We need the lower bearing for an arm that staff swing round by hand. A vertical steel pin, 19.96 mm in diameter, turns in a socket in a steel post. Measured down from the post's top face, the socket is 25 mm in bore and 31 mm deep, and ends on a step with a 22 mm hole. The pin reaches down to the step, and its last 2 mm are tapered. An upper bearing fills the first 12 mm and carries the arm's weight. A friction pad comes in through the wall at 15.5 mm, so stay below 18.

The arm's overhang is 21 N m, or 70 N m for a moment when someone leans on its end, taken between the two bearings as a sideways couple. Movement is slow and by hand, through 250 degrees. Slack shows at the end of the arm, 750 mm out. No one will ever grease it. It can only go in from above. 200 a year.

Slow hand movement without grease suits a plain acetal bush on the steel pin. Turning it from rod needs no tool at 200 a year.

It is 12 mm long, so it fills the socket from 19 to 31 mm and leaves the pad free. Its chamfer and the pin's taper leave 9.5 mm that bear, from 19.5 to 29 mm. The centres of the two bearing lengths are then 18.25 mm apart, and 21 N m becomes 1150 N on each, or 1150 / (20 × 9.5) = 6.1 MPa on this bush, which acetal takes at this speed. A lean brings 20 MPa for a moment, with the joint at rest.

The outside is 25.08 mm, a press fit in the 25 mm bore. That squeeze closes the 20.1 mm bore to about 20.02, for 0.06 mm of play. Over the 29 mm down to the pin's taper, the pin can tilt by that much to either side, which lets the arm's end move 2 × 0.06 / 29 × 750, or about 3 mm in all.

There is no flange: the bush goes in from above and lands on the step, and the upper bearing carries the weight. A small taper outside starts it in the socket, and a 0.5 mm chamfer in the bore guides the pin.

CAD program (CadQuery, mm):

```python
"""Post bush. The arm's lower bush, pressed in from above. Its upper face is at z = 0, 19 mm below the post's top face."""

import cadquery as cq

SWIVEL_D = 20
SEAT_D = 25
SWIVEL_BUSH_L = 12
FLANGE_T = 1.5

# Its bore closes by the interference of its seat.
bore, seat = SWIVEL_D + 0.1, SEAT_D + 0.08
r, lead = seat / 2, FLANGE_T / 4

POST_BUSH_HALF = [
    (bore / 2, -SWIVEL_BUSH_L),
    (r - lead, -SWIVEL_BUSH_L),
    (r, 2 * lead - SWIVEL_BUSH_L),
    (r, 0),
    (SWIVEL_D / 2 + 0.55, 0),
    (SWIVEL_D / 2 + 0.05, -0.5),
]

result = cq.Workplane("XZ").polyline(POST_BUSH_HALF).close().revolve(360, (0, 0), (0, 1))
```
